Three fingers of a robotic hand are closed by a nut that travels down this screw. Heights are from a datum 4 mm above the base plate's underside.
- Pinion: 3 mm bore, 8 mm long, from −14 to −6, with a set screw.
- Ball bearing 4 × 9 × 2.5 at −2.2 to 0.3.
- Thrust bearing 4 × 9 × 4 at 1 to 5. It must take the fingers' upward pull from the screw.
- Upper end steadied in a 2.5 mm hole, from 60 to 65.5.
- The bronze nut is tapped to suit your thread. Between its end stops it covers heights 30.3 to 60.
- At 1,240 rpm the nut must cover 21.2 mm in under 2 s.
- 330 N upward with the motor off, and it mustn't creep; 44 N while moving, greased.
- Ten a year.

Holding 330 N without power means a thread that locks itself. M4 × 0.7 has a lead angle of 3.6°, against a friction angle of about 6.6° in grease. It moves 1,240 × 0.7 / 60 = 14 mm/s, so the stroke takes 1.5 s. A 0.5 mm pitch would give 10.3 mm/s and just miss 2 s.

I start from ground 4 mm rod in 42CrMo4, which already fits both bearings. Two 3.2 mm grooves take clips on either side of the ball bearing, and the upper clip also pushes up on the thrust bearing. The thread's core is the thinnest section under load: 330 / 7.7 mm² = 43 MPa.

The thread runs only from 27.3 to 59.8, where the nut travels. Above it a 2.46 mm pivot runs in the steadying hole. Below, the shaft steps down to 3 mm with a flat for the pinion's set screw.

The part in build123d (millimetres):

```python
"""Lead screw. M4 x 0.7: a lead angle of 3.6 degrees, so it locks itself."""

from math import radians
from build123d import *

FLEXION = 90
PULLEY_R = (6, 4.5, 3)  # to the tendon's centre: 13.5 in all, so 21.2 mm of tendon close a digit
BASE_UNDER = -4
SHAFT_D = 3
SHAFT_FLAT = 1.2
GEAR_H = 8
STROKE = sum(PULLEY_R) * radians(FLEXION)
SLIDER_GEAR_Z = -14
LEAD_D = 4
PIVOT_D = 2.5
PIVOT_DEPTH = 3.5
RADIAL_W = 2.5
RADIAL_Z = -2.2
HOUSING_CEILING = 60
SLIDER_L = 27
OVERTRAVEL = 1
NUT_L = 5.5
NUT_FLANGE_T = 1
RETAINER_T = 0.8
SLIDER_HOME = HOUSING_CEILING - NUT_FLANGE_T - OVERTRAVEL
SLIDER_STOP = round(SLIDER_HOME - SLIDER_L - RETAINER_T - STROKE - OVERTRAVEL, 1)


def outline(points, plane=Plane.XY):
    """A polygon of (u, v) corners; a third number rounds that corner."""
    with BuildSketch(plane) as sketch:
        Polygon(*[p[:2] for p in points], align=None)
        for p in points:
            if len(p) > 2:
                fillet(sketch.vertices().sort_by_distance((*p[:2], 0))[0], p[2])
    return sketch.sketch


def turned(profile):
    """The half section (radius, z) of a round piece."""
    return outline(profile, Plane.XZ)


def block(xs, ys, zs, mode=Mode.ADD):
    with Locations((min(xs), min(ys), min(zs))):
        Box(abs(xs[1] - xs[0]), abs(ys[1] - ys[0]), abs(zs[1] - zs[0]), align=(Align.MIN,) * 3, mode=mode)


LEAD_CLIP, LEAD_SHOULDER = (3.2, 0.6), BASE_UNDER - 1.5  # DIN 6799: groove, thickness
LEAD_GROOVES = [(z, z + LEAD_CLIP[1] + 0.05) for z in (RADIAL_Z - LEAD_CLIP[1] - 0.1, RADIAL_Z + RADIAL_W + 0.05)]  # on each side of the radial bearing; the upper clip carries the thrust bearing
LEAD_THREAD = (SLIDER_STOP + RETAINER_T + SLIDER_L - NUT_L - 3, HOUSING_CEILING - 0.2)


def lead_screw_profile():
    r, shaft, pivot, top = LEAD_D / 2, SHAFT_D / 2 - 0.01, PIVOT_D / 2 - 0.02, HOUSING_CEILING + PIVOT_DEPTH
    grooves = [point for low, high in LEAD_GROOVES for point in ((r, low), (LEAD_CLIP[0] / 2, low), (LEAD_CLIP[0] / 2, high), (r, high))]
    return [(0, SLIDER_GEAR_Z), (shaft - 0.3, SLIDER_GEAR_Z), (shaft, SLIDER_GEAR_Z + 0.3), (shaft, LEAD_SHOULDER), (r - 0.3, LEAD_SHOULDER), (r, LEAD_SHOULDER + 0.3), *grooves,
            (r, LEAD_THREAD[1] - 0.4), (r - 0.4, LEAD_THREAD[1]), (pivot, LEAD_THREAD[1]), (pivot, top - 0.3), (pivot - 0.3, top), (0, top)]


with BuildPart() as part:
    revolve(turned(lead_screw_profile()), Axis.Z)
    block((-SHAFT_D, SHAFT_D), (-SHAFT_D, -SHAFT_FLAT), (SLIDER_GEAR_Z, SLIDER_GEAR_Z + GEAR_H), Mode.SUBTRACT)

result = part.part
```
